Inside our bench instrument one bracket carries the electronics and the optics. Datum: outer face of its upright side x = 0, inner face of the port panel at the rear y = 0, underside z = 0, lying on the housing floor.

On the floor: a 0.84 kg steel plate with a 0.3 kg optical unit on top, fixed by M3 screws from below at x 29.5 and 102.5, y 22.5 and 117.5. Their heads sit in 8 mm holes in the housing floor. M3 screws come up through the housing floor into the plate at (29.5, 45), (102.5, 45), (15, 129), (85, 129). From y = 86 forward the plate runs on to x = -39.

Upright: a circuit board on the +x side, on clinched 8 mm standoffs (4.2 mm holes) at (y, z) = (9.5, 42.5), (77.5, 42.5), (77.5, 110.5), (26.5, 110.5); a lamp on the -x side, M3 at (36, 16.5) and (64, 16.5); a port panel, M3 at (14, 12.5) and (14, 94.5).

Room: x to 111, y to 145. The rear limit is y = 0 up to x = 68, then slopes to y = 14 at x = 94. Dry; 3,000 a year.

Everything mounts on two planes at right angles, so one sheet with one bend does it. Laser cutting and a press brake need no dedicated tool at this volume.

The sheet is 3 mm galvanised steel. That gives the port panel's M3 screws six threads without nuts, and the standoffs enough metal to clinch into. The inside bend radius is one thickness. The lowest holes cut before bending, the lamp's, have their edges 8.8 mm above the end of the bend, so bending doesn't pull them oval. Standoff holes and threads are drilled after bending, which keeps them true to the floor.

The upright is 116.5 mm high, just past the top standoffs, and its rear edge is at y = 3.5. Standoff holes are usually centred at least 6 mm from an edge, because clinching may bulge the sheet if they are closer. At 115 mm high the top two would have only 4.5 mm, and with the rear edge at y = 4 the lower rear one would have 5.5 mm. The upright gives all four at least 6 mm. It stops at y = 84, because the steel plate passes in front of it from y = 86.

The floor reaches x = 109 and y = 136, under all eight screws. Its rear corner is cut off at a slant to follow the housing.

The model, in CadQuery:

```python
"""Chassis. The solid lies on the brief's datum. The constants place the screws, board and optical unit (BENCH) in the instrument's own frame, where that datum is at x = -35, z = 5.5."""

from math import sqrt
import cadquery as cq

WALL = 2.5
CLEAR_M3 = 3.4
FLOOR = 3
CHASSIS_T = 3
CHASSIS_X = -35
CHASSIS_Z = FLOOR + WALL
CHASSIS_WALL = (3.5, 84, 116.5)  # rear, front, height: every standoff is centred at least 6 from an edge
PORT_SCREWS, LAMP_SCREWS = [(14, 18), (14, 100)], [(36, 22), (64, 22)]  # y, z
BOARD_Y, BOARD_Z, BOARD_HOLES = 0.5, 43, [(9, 5), (77, 5), (77, 73), (26, 73)]
FLOOR_SCREWS = [(-5.5, 45), (67.5, 45), (-20, 129), (50, 129)]
BENCH_SCREWS = [(x, y) for x in (-36.5, 36.5) for y in (-47.5, 47.5)]
BENCH = (31, 70)
BENCH_FEET = [(BENCH[0] + x, BENCH[1] + y) for x, y in BENCH_SCREWS]


def holes(plane, spots, d, depth):
    """A round hole at each spot, d across, from the plane along its normal."""
    return cq.Workplane(plane).pushPoints(spots).circle(d / 2).extrude(depth)


def angle(t, base, flange):
    """Sheet with one bend along y: the base lies on z = 0, the flange rises at x = 0. Outlines in (x, y) and (y, z)."""
    ends = [y for y, z in flange if z == 2 * t]
    outer, inner = 2 * t - 2 * t * sqrt(0.5), 2 * t - t * sqrt(0.5)
    bend = (
        cq.Workplane("XZ", origin=(0, min(ends), 0))
        .moveTo(2 * t, 0)
        .threePointArc((outer, outer), (0, 2 * t))
        .lineTo(t, 2 * t)
        .threePointArc((inner, inner), (2 * t, t))
        .close()
        .extrude(min(ends) - max(ends))
    )
    return (
        cq.Workplane("XY").polyline(base).close().extrude(t)
        .union(bend)
        .union(cq.Workplane("YZ").polyline(flange).close().extrude(t))
    )


CHASSIS_TAPS = [(y, z - CHASSIS_Z) for y, z in PORT_SCREWS]
STANDOFFS = [(BOARD_Y + y, BOARD_Z + z - CHASSIS_Z) for y, z in BOARD_HOLES]

t, (rear, front, high) = CHASSIS_T, CHASSIS_WALL
floor = [(2 * t, rear), (68, rear), (87, 17), (106, 17), (109, 20), (109, 136), (7, 136), (7, front + 3), (2 * t, front)]
result = (
    angle(t, floor, [(rear, 2 * t), (front, 2 * t), (front, high), (rear, high)])
    .cut(holes("XY", [(x - CHASSIS_X, y) for x, y in BENCH_FEET + FLOOR_SCREWS], CLEAR_M3, t))
    .cut(holes("YZ", CHASSIS_TAPS, 3, t))
    .cut(holes("YZ", STANDOFFS, 4.2, t))
    .cut(holes("YZ", [(y, z - CHASSIS_Z) for y, z in LAMP_SCREWS], CLEAR_M3, t))
)
```
